The turret of a desktop robot arm turns on the base and carries the shoulder. Heights are from the base track, distances from the arm's mid-plane.

- Track: radius 53.5 to 55.5 mm, with a guiding rim inside.
- Base servo: output down on the turning axis, case 42 x 20.5 mm, ears seated at 22 mm, holes 48 x 10 mm.
- Shoulder axis: 67.5 mm high. The arm's fork is 48 mm inside and 56 mm outside, with cheeks of 25 mm radius, and swings 80° each way.
- Shoulder servo: same case, upright, its middle 10.75 mm below the axis. Its bracket has soles at 27.3 mm, two screws at 23.6 mm out and 9.2 mm to each side, and a front face at 43.5 mm. Stall torque 1.2 N·m.
- Opposite: a snap-in pivot with an 11 mm neck, shoulder at 40 mm, barbs at 37.5 mm.
- Two springs of 0.8 mm wire hook at 7 mm height, 31.75 mm out, and pull 14 N each.
- 10,000 a year.

One ABS moulding holds both servo axes in place, so students have nothing to align. Walls are 2.2 mm, and the skirt stands on the track round its whole edge.

The base servo's ears are screwed up against the underside of a 2.5 mm deck. Between the cheeks the dome is 41 mm wide, which clears the fork's 48 mm. Ledges beside it lie 31.5 mm below the axis, at 36 mm height, so the 25 mm cheeks pass with 6.5 mm to spare.

The ears are hollow and open toward the arm, so the core can form them and the springs have room. Two ribs in one ear close on the servo's case with 0.1 mm play, take its torque and stop the bracket. In the other, a wall with an 11.15 mm hole, 2.4 mm thick at the hole's axis, holds the pivot with 0.1 mm end play.

The springs hook on grooved posts under the deck. At the 5 mm root, 14 N on a 4 mm lever gives about 4.5 MPa, low enough for a lasting load. Slides form the ears' side openings.

CAD program (build123d, mm):

```python
"""Turret. z = 0 lies 8.5 mm below the base track; y = 0 is the arm's mid-plane, with the shoulder servo on the +y side."""

from functools import cache
from math import cos, radians, sin, tan
from build123d import *

PLATE_T = 4
SHOULDER_Z = PLATE_T + 72
WALL = 2.2
DRAFT = 1
LEAST_DRAFT = 0.6
SHUT_OFF = 2.2
CORNER_R, ROOT_R = 1, 0.6  # inside corners between walls, and at the roots of ribs
PILOT_D = 1.7
PILOT_DEPTH = 6.5
SERVO_PLAY, KEY_PLAY = 0.25, 0.1  # round a servo's case, and at the ribs that take its torque
LARGE = dict(length=42, width=20.5, axis=10.25, top=37.5, collar=39.5, tip=44.5, ear=28, ear_t=2.5, ears=54, holes=(48, 10), hole_d=3.4, spline=5.9, teeth=25, thread=3, lead_z=6.5)
GROMMET_W = 4.2
GROMMET_H = 1
LEAD_T = 1.3
HORN_FLOOR = 1.5
HORN_FACE = LARGE["tip"] + HORN_FLOOR
HUB_Z = 12.5
DECK_T = 2.5
SKIRT_Z, DOME_Z, DOME_R, DOME_H = 8.5, 5, 56.2, 70
LEDGE_Z, HUMP_HALF, WELL_HALF, GAP_X = 44.5, 20.6, 13.3, (-14, 16.5)
GROOVE_X, GROOVE_Z, GROOVE_DEPTH = 29.3, 24, 2.5
EAR_R, EAR_CONE_R, EAR_CONE, EAR_FACE, EAR_EDGE = 26, 55.2, 1.5, 31.5, 3
BASE_SERVO_Z = HUB_Z + HORN_FACE
WELL_Z = BASE_SERVO_Z - LARGE["ear"] + DECK_T
PIVOT_D = 15.5
HANGER_HOLE = 11.15
HANGER_Y = (37.5, 40)
MOUNT_Z = WELL_Z + 2.8
MOUNT_HALF = 13.7
MOUNT_SCREWS = ((9.2, 23.6), (-9.2, 23.6))
SPRING_D = 7
SPRING_Y = 31.75
HOOK_NECK, HOOK_LIP, HOOK_GROOVE, ANCHOR_Z = 3.8, 5, 1.1, 15.5  # both loops lie in grooves of these sizes
SPRING_WAY_HALF, SPRING_WAY_Y = 11.3, (27.6, 35.9)  # the room that a spring swings in at the deck
FORK_OUT = 28
SHOULDER_SERVO_Y = FORK_OUT + HORN_FACE
PIVOT_PLAY = 0.2
BOTTOM = (Align.CENTER, Align.CENTER, Align.MIN)


def lean(height, angle=DRAFT):
    return height * tan(radians(angle))


def polar(radius, angle):
    return radius * cos(radians(angle)), radius * sin(radians(angle))


def outline(points, plane=Plane.XY):
    """A closed outline through corners (u, v) or (u, v, radius)."""
    clockwise = sum(a[0] * b[1] - a[1] * b[0] for a, b in zip(points, [*points[1:], points[0]])) < 0
    with BuildSketch(plane) as shape:
        Polygon(*[p[:2] for p in (points[::-1] if clockwise else points)], align=None)
        for u, v, radius in (p for p in points if len(p) == 3):
            fillet(shape.vertices().sort_by_distance((u, v, 0))[0], radius)
    return shape.sketch


def ridges(room):
    """The sharp outer edges of a room, which are the inside corners of the walls round it."""
    normals = {}
    for face in room.faces():
        for edge in face.edges():
            normals.setdefault(edge, []).append(face.normal_at(edge @ 0.5))
    return [edge for edge, n in normals.items() if n[0].get_angle(n[-1]) > 30 and not room.is_inside(edge @ 0.5 + (n[0] - n[-1]) * 0.1)]


def case_middle(servo):
    return servo["axis"] - servo["length"] / 2


def ear_holes(servo):
    along, across = servo["holes"]
    return [(case_middle(servo) + i * along / 2, j * across / 2) for i in (1, -1) for j in (1, -1)]


def servo_window(servo, plane, side_play=SERVO_PLAY, notch=False):
    """With a notch, the grommet and the lead folded over it can pass"""
    with BuildSketch(plane) as window:
        with Locations((case_middle(servo), 0)):
            RectangleRounded(servo["length"] + 2 * SERVO_PLAY, servo["width"] + 2 * side_play, 0.6)
        if notch:
            with Locations((servo["axis"], 0)):
                RectangleRounded(2 * (GROMMET_H + LEAD_T + SERVO_PLAY), GROMMET_W + 2 * SERVO_PLAY, 0.6)
    return window.sketch


def pilots(points, plane, depth=PILOT_DEPTH, draft=LEAST_DRAFT):
    """Cored holes for the thread-forming screws."""
    mouth = PILOT_D / 2 + lean(PILOT_DEPTH / 2, draft)
    with BuildPart(plane) as holes:
        with Locations(*points):
            Cone(mouth, mouth - lean(depth, draft), depth, align=BOTTOM)
    return holes.part


def ear_face(z):
    return EAR_FACE + lean(z - LEDGE_Z, SHUT_OFF)


def turret_ear(wall):
    """The ear on the +y side, or with a wall the room in it, which is open toward the arm."""
    radius, low, high = EAR_R - wall, SKIRT_Z + 0.5, SHOULDER_Z + EAR_R + 5
    x, z = polar(radius, DRAFT)
    foot = x + lean(SHOULDER_Z + z - low)
    with BuildPart() as ear:
        with BuildSketch(Plane.XZ):
            with BuildLine():
                ThreePointArc((x, SHOULDER_Z + z), (0, SHOULDER_Z + radius), (-x, SHOULDER_Z + z))
                Polyline((-x, SHOULDER_Z + z), (-foot, low), (foot, low), (x, SHOULDER_Z + z))
            make_face()
        extrude(amount=DOME_R + 5, dir=(0, 1, 0))
        with Locations((0, 0, low - 1)):
            Cone(EAR_CONE_R - wall, EAR_CONE_R - wall - lean(high - low, EAR_CONE), high - low, align=BOTTOM, mode=Mode.INTERSECT)
        fillet([e for e in ear.faces().filter_by(GeomType.CONE)[0].edges() if e.center().Z > low + 1], EAR_EDGE - wall)
        inside = [(ear_face(0), 0), (ear_face(high), high)] if not wall else [(ear_face(WELL_Z) - 0.8, 0), (ear_face(WELL_Z) - 0.3, high)]
        extrude(outline([(-1, 0), *inside, (-1, high)], Plane.YZ), amount=DOME_R, both=True, mode=Mode.SUBTRACT)
    return ear.part


def dome(inset, low):
    with BuildPart() as part:
        with BuildSketch(Plane.YZ):
            with Locations((0, DOME_Z)):
                Ellipse(DOME_R - inset, DOME_H - inset)
            with Locations((0, low)):
                Rectangle(2 * DOME_R, 2 * DOME_H, align=Align.MIN, mode=Mode.INTERSECT)
        revolve(axis=Axis.Z)
    return part.part


def ear_grooves(wall):
    """The grooves that part the dome from the flanks of the ears."""
    edge, low = GROOVE_X + wall, GROOVE_Z - wall
    with BuildPart() as grooves:
        for side in (1, -1):
            section = [(EAR_R - 6, low), (edge, low), (edge + lean(LEDGE_Z + 1 - low, 2), LEDGE_Z + 1), (EAR_R - 6, LEDGE_Z + 1)]
            for end in (1, -1):
                extrude(outline([(side * x, z) for x, z in section], Plane.XZ.offset(-end * (HUMP_HALF + 1))), amount=DOME_R, dir=(0, end, 0))
        add(dome(wall + GROOVE_DEPTH, SKIRT_Z), mode=Mode.SUBTRACT)
    return grooves.part


@cache
def turret_body(wall=0):
    """The turret's outer shape, or with a wall the room under it."""
    high, floor, bend = DOME_Z + DOME_H + 5, WELL_Z - (DECK_T if wall else 0), CORNER_R + wall
    with BuildPart() as body:
        add(dome(wall, SKIRT_Z - wall))
        for side in (1, -1):  # ledges that the cheeks of the upper arm swing over
            hump = HUMP_HALF - wall
            extrude(outline([(side * hump, LEDGE_Z - wall, bend), (side * high, LEDGE_Z - wall), (side * high, high), (side * (hump - lean(high - LEDGE_Z)), high)], Plane.YZ), amount=high, both=True, mode=Mode.SUBTRACT)
        well, spread = WELL_HALF + wall, lean(high - floor, 0.7)
        extrude(outline([(-well, floor, bend), (well, floor, bend), (well + spread, high), (-well - spread, high)], Plane.YZ), amount=high, dir=(-1, 0, 0), mode=Mode.SUBTRACT)
        rear, front, spread = GAP_X[0] - wall, GAP_X[1] + wall, lean(high - floor, SHUT_OFF)
        extrude(outline([(rear, floor, bend), (front, floor, bend), (front + spread, high), (rear - spread, high)], Plane.XZ), amount=ear_face(LEDGE_Z) + 2, both=True, mode=Mode.SUBTRACT)
        if not wall:  # blends along the humps and the ledges
            flats = [f for f in body.faces().filter_by(GeomType.PLANE) if abs(f.normal_at().X) < 0.5 and f.center().Z > LEDGE_Z - 5]
            fillet([e for f in flats for e in f.edges() if e in body.faces().filter_by(GeomType.REVOLUTION).edges()], 1.5)
        add(ear_grooves(wall), mode=Mode.SUBTRACT)
        if wall == WALL:  # the corners under the dome
            ends = body.faces().filter_by(Axis.Y).edges()
            fillet([e for e in ridges(body.part) if e.center().Z > SKIRT_Z and e not in ends], CORNER_R)
        ear = turret_ear(wall)
        add(ear)
        add(ear, rotation=(0, 0, 180))
    return body.part


SHOULDER_SEAT = Plane((0, SHOULDER_SERVO_Y - LARGE["ear"], SHOULDER_Z), x_dir=(0, 0, 1), z_dir=(0, 1, 0))
MOUNT_FACE = SHOULDER_SEAT.offset(-LARGE["ear_t"])
MOUNT_TOP = SHOULDER_Z + case_middle(LARGE) + LARGE["ears"] / 2
PIVOT_PLANE = Plane((0, 0, SHOULDER_Z), x_dir=(1, 0, 0), z_dir=(0, -1, 0))


def turret_servo_opening():
    return extrude(servo_window(LARGE, MOUNT_FACE.offset(-0.5), KEY_PLAY, notch=True), amount=40, taper=-LEAST_DRAFT)


def turret_pivot_opening():
    with BuildPart() as opening:
        with Locations(PIVOT_PLANE.offset(HANGER_Y[0] - 0.2)):
            Cylinder(HANGER_HOLE / 2, 10, align=BOTTOM)
        with Locations(PIVOT_PLANE.offset(HANGER_Y[1])):
            Cone(PIVOT_D / 2 - 0.1, PIVOT_D / 2 + 0.4, 40, align=BOTTOM)
    return opening.part


def turret_mount_pilots():
    return pilots(MOUNT_SCREWS, Plane((0, 0, MOUNT_Z), x_dir=(-1, 0, 0), z_dir=(0, 0, -1)), MOUNT_Z - WELL_Z + DECK_T)


def turret_lead_notch():
    with BuildPart() as notch:
        with Locations((GAP_X[1] + 0.5, 0, DOME_Z + DOME_H - 10)):
            Cone(5, 5.5, 12, align=BOTTOM)
    return notch.part


def turret_ribs():
    """Two ribs that key the shoulder servo's case and stop its mount, and the pivot's hanger"""
    top, low = SHOULDER_Z + EAR_R, LEDGE_Z + 1
    with BuildPart() as ribs:
        with BuildSketch(Plane.XY.offset(top)):
            with Locations(*[(side * (LARGE["width"] / 2 + 0.7), MOUNT_FACE.origin.Y - lean(top - MOUNT_TOP, LEAST_DRAFT)) for side in (1, -1)]):
                Rectangle(2.7, 15, align=(Align.CENTER, Align.MIN))
        extrude(amount=top - low, dir=(0, 0, -1), taper=LEAST_DRAFT)
        with BuildSketch(Plane.XY.offset(top)):
            with Locations((0, -sum(HANGER_Y) / 2)):
                Rectangle(HANGER_HOLE + 9, HANGER_Y[1] - HANGER_Y[0] + lean(2 * EAR_R, LEAST_DRAFT) - 0.1)
        extrude(amount=EAR_R + HANGER_HOLE / 2 + 6, dir=(0, 0, -1), taper=LEAST_DRAFT)
        with BuildSketch(Plane.XY.offset(top)):
            with Locations((0, -HANGER_Y[0] - 1)):
                Rectangle(1.9, 20, align=(Align.CENTER, Align.MAX))
        extrude(amount=EAR_R - PIVOT_D / 2 - 1, dir=(0, 0, -1), taper=LEAST_DRAFT)
        fillet([e for e in ribs.edges(Select.NEW) if e.length > EAR_R / 2], ROOT_R)
        add(turret_body(WALL / 2), mode=Mode.INTERSECT)
    return ribs.part


def spring_way():
    """The notch in the deck's edge, and the room below it, in which the spring on the +y side swings."""
    near, wide, narrow = SPRING_WAY_Y[0], SPRING_WAY_HALF - 1.2, SPRING_D / 2 + 1
    foot, far = SPRING_Y + 1.5, SPRING_Y + 1.5 + lean(4.5, 3)  # the mould's halves shut at 3 deg round the end of the post
    with BuildPart() as way:
        extrude(outline([(near, WELL_Z), (near + lean(WELL_Z - ANCHOR_Z), ANCHOR_Z), (foot, ANCHOR_Z), (far, ANCHOR_Z + 4.5), (far, WELL_Z)], Plane.YZ), amount=wide, both=True)
        extrude(outline([(-wide, WELL_Z), (-narrow, ANCHOR_Z), (narrow, ANCHOR_Z), (wide, WELL_Z)], Plane.XZ), amount=DOME_R, dir=(0, 1, 0), mode=Mode.INTERSECT)
    return way.part


def spring_anchor():
    """A ribbed bracket under the deck with a grooved post for the spring's lower loop, on the +y side"""
    top, low, face = WELL_Z - 1, ANCHOR_Z - HOOK_LIP / 2 - 1.5, SPRING_WAY_Y[0]
    shift, groove = lean(top - low, LEAST_DRAFT), (SPRING_Y - HOOK_GROOVE / 2, SPRING_Y + HOOK_GROOVE / 2)
    with BuildPart() as anchor:
        extrude(outline([(face - 1.7, top), (face + 0.6, top), (face + 0.6 - shift, low), (face - 1.7 + shift, low)], Plane.YZ), amount=20, both=True)
        extrude(outline([(-15.5, top), (-15.5, top - 3), (-6, low), (6, low), (15.5, top - 3), (15.5, top)], Plane.XZ), amount=DOME_R, dir=(0, 1, 0), mode=Mode.INTERSECT)
        add(spring_way(), mode=Mode.SUBTRACT)
        with BuildSketch(Plane.XY.offset(top)):
            with Locations((0, face - 1)):
                Rectangle(1.9, 14, align=(Align.CENTER, Align.MAX))
        rib = extrude(amount=top - low, dir=(0, 0, -1), taper=LEAST_DRAFT, mode=Mode.PRIVATE)
        add(rib & extrude(outline([(face - 15, top), (face - 4, low), (face, low), (face, top)], Plane.YZ), amount=2, both=True, mode=Mode.PRIVATE))
        fillet([e for e in anchor.edges(Select.NEW) if e.length > (top - low) / 2], ROOT_R)
        post = [(0, face - 1), (HOOK_LIP / 2, face - 1), (HOOK_LIP / 2, groove[0] - 0.2), (HOOK_NECK / 2, groove[0]), (HOOK_NECK / 2, groove[1]),
                (HOOK_LIP / 2, groove[1] + 0.1), (HOOK_LIP / 2, groove[1] + 0.6), (HOOK_LIP / 2 - 0.3, groove[1] + 0.9), (0, groove[1] + 0.9)]
        revolve(outline(post, Plane.XY.offset(ANCHOR_Z)), Axis((0, 0, ANCHOR_Z), (0, 1, 0)))
    return anchor.part


@cache
def make_turret():
    seat = WELL_Z - DECK_T
    with BuildPart() as turret:
        add(turret_body())
        add(turret_body(WALL), mode=Mode.SUBTRACT)
        add(turret_ribs())
        fillet(turret.edges(Select.NEW), ROOT_R)
        with BuildSketch(Plane.XY.offset(WELL_Z)):  # bosses for the base servo
            with Locations(*ear_holes(LARGE)):
                Circle(2.3)
        extrude(amount=MOUNT_Z - WELL_Z - PIVOT_PLAY, taper=DRAFT)
        with Locations(*[(x, y, WELL_Z) for x, y in MOUNT_SCREWS]):  # bosses and rails for the shoulder mount
            Cone(2.5, 2.5 - lean(MOUNT_Z - WELL_Z), MOUNT_Z - WELL_Z, align=BOTTOM)
        with BuildSketch(Plane.XY.offset(WELL_Z)):
            with Locations(*[(side * (MOUNT_HALF - 1), MOUNT_SCREWS[0][1] - 3) for side in (1, -1)]):
                Rectangle(3, 9.4, align=(Align.CENTER, Align.MIN))
        extrude(amount=MOUNT_Z - WELL_Z, taper=DRAFT)
        for turn in (0, 180):
            add(spring_way(), rotation=(0, 0, turn), mode=Mode.SUBTRACT)
            add(spring_anchor(), rotation=(0, 0, turn))
            fillet([e for e in turret.edges(Select.NEW) if abs(e.center().Y) < SPRING_WAY_Y[0] - 1], ROOT_R)
        add(turret_mount_pilots(), mode=Mode.SUBTRACT)
        add(pilots(ear_holes(LARGE), Plane.XY.offset(seat)), mode=Mode.SUBTRACT)
        extrude(servo_window(LARGE, Plane.XY.offset(seat), notch=True), amount=DECK_T, mode=Mode.SUBTRACT)
        add([turret_lead_notch(), turret_servo_opening(), turret_pivot_opening()], mode=Mode.SUBTRACT)
    return turret.part


result = make_turret()
```
